Bring water from the end of a horizontal probe arm to a nozzle that points straight up, and carry that nozzle. The datum is the rear end of your part, on the axis of a 20.1 mm bore in the arm. The bore grips it for the first 43 mm, and the arm's front face is at 55 mm. A hose fitting with a 15.9 mm spigot enters the rear end. The nozzle's axis is 160 mm forward. The nozzle slips 15 mm over a 20 mm round end, which must finish 40 mm below the datum. The probe's plug and lead need 42 mm behind the nozzle's axis. Stay within 139 mm below the datum and 35 mm to each side. Flow is 5 l/min. A collision can press 150 N down on the nozzle. Six a year.

One bent tube can be both pipe and bracket. I take 304 tube, 20 mm outside with a 2 mm wall. Water moves through its 16 mm bore at only 0.4 m/s. In a collision 150 N acts 117 mm ahead of the grip, 17.6 N m on a modulus of 464 mm³, which is 38 MPa.

The water must enter the nozzle from below, so the tube runs forward, turns down 100 mm from its rear end, and comes back up in a half circle at 160 mm. All bends have a centreline radius of 30 mm, so one tool makes them. This is tight for 20 mm tube and needs support inside. It keeps the lowest point at 124 mm, 15 mm above the limit. The legs stand 60 mm apart, which leaves 50 mm behind the nozzle's axis for plug and lead. The first bend starts at 70 mm, clear of the arm. The tube is painted, but its first 43 mm and its last 15 mm are masked: a coat of 0.06 mm would bring them to 20.12 mm, too thick for the 20.1 mm bore and for a nozzle that slips over 20 mm.

CAD program (OpenSCAD, mm):

```openscad
// Lower lance.

$fn = 96;

ARM_Y = 1710;
ARM_Z = [1392, 1117];
TONGUE_L = 30;
LANCE_DROP = 8;
LANCE_D = 20;
LANCE_WALL = 2;
HOOK_R = 30;
HOOK_Z = 1025;
JET_Y = 1580;  // the orifices
JET_Z = [1200, 1124];
NOZZLE_L = 50;
NOZZLE_SOCKET = 15;
TIP_L = 20;
NOZZLE_REACH = NOZZLE_L + TIP_L - NOZZLE_SOCKET;
LANCE_OUT = ARM_Y + TONGUE_L - JET_Y;
HOOK_DROP = ARM_Z[1] - LANCE_DROP - HOOK_Z;
HOOK_RISE = JET_Z[1] - NOZZLE_REACH - HOOK_Z;
knee = 2 * HOOK_R - LANCE_OUT;
eps = 0.01;

module bend(r, angle) {
    rotate_extrude(angle = angle)
        translate([HOOK_R, 0])
            circle(r);
}

// A round rod along the lance's path, longer by over at both ends
module rod(r, over = 0) {
    // from the arm to the knee
    translate([knee + HOOK_R - eps, 0, 0])
        rotate([0, 90, 0])
            cylinder(r = r, h = -knee - HOOK_R + eps + over);
    translate([knee + HOOK_R, -HOOK_R, 0])
        rotate(90)
            bend(r, 90);

    // down to the hook
    translate([knee, -HOOK_DROP - eps, 0])
        rotate([-90, 0, 0])
            cylinder(r = r, h = HOOK_DROP - HOOK_R + 2 * eps);
    translate([knee - HOOK_R, -HOOK_DROP, 0])
        rotate(180)
            bend(r, 180);

    // up to the nozzle
    translate([-LANCE_OUT, -HOOK_DROP - eps, 0])
        rotate([-90, 0, 0])
            cylinder(r = r, h = HOOK_RISE + eps + over);
}

module lower_lance() {
    rotate([90, 0, 90])
        difference() {
            rod(LANCE_D / 2);
            rod(LANCE_D / 2 - LANCE_WALL, over = 1);
        }
}

lower_lance();
```
